This block ties a lead screw's nut to the carriage plate of a hand-wound slider. Datum: the screw's axis, and the plate's centre line across it.

- **Nut:** flange 22 mm, with 3.5 mm holes on a 16 mm circle. Its 10.2 mm body enters the block by 1.5 mm and stands out 13.5 mm on the knob side. The screw is 8 mm.
- **Plate:** underside 15.4 mm above the axis. Two 4.5 mm holes, 20 mm apart along the screw, 12 mm behind the axis.
- **Below:** the feet's tops lie 15 mm under the axis. The screw may sag about 0.8 mm under load.
- **End of travel:** the bearing's inner ring is then 28.8 mm from the centre line on the knob side.

The plate presses down with up to 50 N; along the screw there is 3 N. Dry indoor use, 200 a year.

The end of travel sets the length. Of the 28.8 mm to the bearing the nut takes 13.5, which leaves 15.3 mm for half the block. At 30 mm overall, 0.3 mm stays free.

The height follows from the sag: 28 mm puts the underside 12.6 mm below the axis and 2.4 mm above the feet, three times the expected sag.

Milled from 6061-T6 bar, the block needs three set-ups: top, nut face and the far end. A 10.3 mm bore goes right through. It centres the nut's 10.2 mm body and clears the screw. Four M3 holes, threaded 8 mm deep, match the flange.

On top, four M4 holes stand 20 by 24 mm apart. The plate uses the rear pair; the front pair is spare. The width of 34 mm leaves 3 mm of metal outside these holes.

The part in build123d (millimetres):

```python
"""Nut block. Origin on the screw's axis; the nut's flange bears on the +x face."""

import math
from build123d import *

TAP_DRILL = {2.5: 2.05, 3: 2.5, 4: 3.3, 5: 4.2}
DRILL_POINT = 118
NUT = {3: (5.5, 2.4), 5: (8, 4.7)}  # ISO 4032: across flats, height
EDGE = 0.3
FOOT_T = 10
GUIDE_TOP = 16
PILLOW_CENTRE = 15
SCREW_Z = FOOT_T + PILLOW_CENTRE
LEAD_FLANGE_PCD = 16
STANDOFF_L = 12
DECK_Z = FOOT_T + GUIDE_TOP + NUT[3][1] + STANDOFF_L
BLOCK_L, BLOCK_W = 30, 34
BLOCK_H = 28
BLOCK_TOP = DECK_Z - SCREW_Z
BLOCK_HOLES_X, BLOCK_HOLES_Y = 20, 24
BLOCK_BORE = 10.3
BLOCK_M4_DEPTH, BLOCK_M3_DEPTH = (9, 11.5), (8, 10)  # thread and drill
FROM_TOP = (Align.CENTER, Align.CENTER, Align.MAX)


def point_length(d):
    return d / 2 / math.tan(math.radians(DRILL_POINT / 2))


def half_section(*points):
    """A closed outline (radius, z) to revolve about Z."""
    with BuildSketch(Plane.XZ) as section:
        Polygon(*points, align=None)
    return section.sketch


def tapped_hole(d, thread, drilled):
    """A blind tapped hole from z = 0 down, with its chamfer and the drill's point."""
    core = TAP_DRILL[d]
    with BuildPart() as hole:
        revolve(half_section((0, 0), (d / 2 + 0.2, 0), (d / 2, -0.2), (d / 2, -thread), (core / 2, -thread), (core / 2, -drilled),
                             (0, -drilled - point_length(core))), Axis.Z)
    return hole.part


with BuildPart() as block:
    with Locations((0, 0, BLOCK_TOP)):
        Box(BLOCK_L, BLOCK_W, BLOCK_H, align=FROM_TOP)
    chamfer(block.edges().group_by(Axis.X)[0] + block.edges().group_by(Axis.X)[-1], EDGE)
    with Locations(Plane.YZ.offset(BLOCK_L / 2)):
        CounterSinkHole(BLOCK_BORE / 2, BLOCK_BORE / 2 + EDGE, counter_sink_angle=90)
        with PolarLocations(LEAD_FLANGE_PCD / 2, 4):
            add(tapped_hole(3, *BLOCK_M3_DEPTH), mode=Mode.SUBTRACT)
    with Locations((0, 0, BLOCK_TOP)):
        with GridLocations(BLOCK_HOLES_X, BLOCK_HOLES_Y, 2, 2):
            add(tapped_hole(4, *BLOCK_M4_DEPTH), mode=Mode.SUBTRACT)

result = block.part
```
